A magnet ring tells a robot's controller how far a joint has turned, and needs a carrier that fixes it to a 25 mm tube with a flat 12 mm from the tube's axis. Measured along the tube from the face of a ball bearing, whose inner ring is 27.2 mm across, a circuit board with a 28 mm hole lies at 2 to 3.6 mm and its sensor reaches 4.5 mm; the magnet ring, 44 mm outside and 2.6 thick, with a bore of 36 mm for 2 mm from its back and of 30 mm through the last 0.6 mm, where its tracks lie, must face the sensor from above across 0.5 mm. Loads are negligible and the space is dry; 3,000 are made a year, three for each arm.

What matters is the 0.5 mm gap. The board stands still while the hub turns, so the hub cannot stand on it: a skirt 27 mm across passes the board's hole with 0.5 mm of air and stands on the bearing's inner ring. The seat for the magnet ring's back then lies at 4.5 + 0.5 + 2.6 = 7.6 mm, and the skirt's foot is held to ±0.03 mm from it.

A pilot just under 36 mm centres the ring, which is bonded on. Above it the hub widens to 40 mm, and that step is the seat. The pilot is 1.7 mm long, which leaves 0.3 mm between it and the ring's inner lip. At 2 mm it would just touch the lip: at an ordinary ±0.1 mm it could hold the ring off its seat and cut the gap to 0.4 mm.

An M3 set screw goes in from the side, through the 5 mm thick head, and bears on the tube's flat. This fixes the angle, and keeps the skirt on the bearing.

All the faces are round, so it is turned from 6061 in one piece and cross tapped. Aluminium does not disturb the magnetic tracks.

The part in OpenSCAD (millimetres):

```openscad
// Arm encoder hub. z = 0 is where the magnet ring's inner lip begins; the bearing's face lies at z = -5.6.

$fn = 96;

SLIP = 0.02;  // off the radius of a spigot

tube_r = 12.5;
magnet_r = 22;
MAGNET_W = 4;
MAGNET_T = 2;
BOARD_GAP = 2;
HUB_H = 7;
PILOT_GAP = 0.3;  // keeps the pilot off the magnet ring's inner lip
BOARD_T = 1.6;

chamfer = 0.3;
hub_r = magnet_r - 2;
tap_d = 3;
tap_depth = magnet_r - tube_r - 1.5;
eps = 1;

// Its skirt passes the board and stands on the tube's bearing, which sets the read gap.
module encoder_hub_outline() {
    pilot_r = magnet_r - MAGNET_W - SLIP;
    low = -2 * BOARD_GAP - BOARD_T;
    polygon([
        [tube_r, low + chamfer],
        [tube_r + chamfer, low],
        [tube_r + 1, low],
        [tube_r + 1, PILOT_GAP],
        [pilot_r - chamfer, PILOT_GAP],
        [pilot_r, PILOT_GAP + chamfer],
        [pilot_r, MAGNET_T],
        [hub_r, MAGNET_T],
        [hub_r, HUB_H - chamfer],
        [hub_r - chamfer, HUB_H],
        [tube_r + chamfer, HUB_H],
        [tube_r, HUB_H - chamfer]
    ]);
}

module encoder_hub_holes() {
    translate([hub_r, 0, (MAGNET_T + HUB_H) / 2])
        rotate([0, 90, 0])
            translate([0, 0, -tap_depth])
                cylinder(d = tap_d, h = tap_depth + eps);
}

difference() {
    rotate_extrude() encoder_hub_outline();
    encoder_hub_holes();
}
```
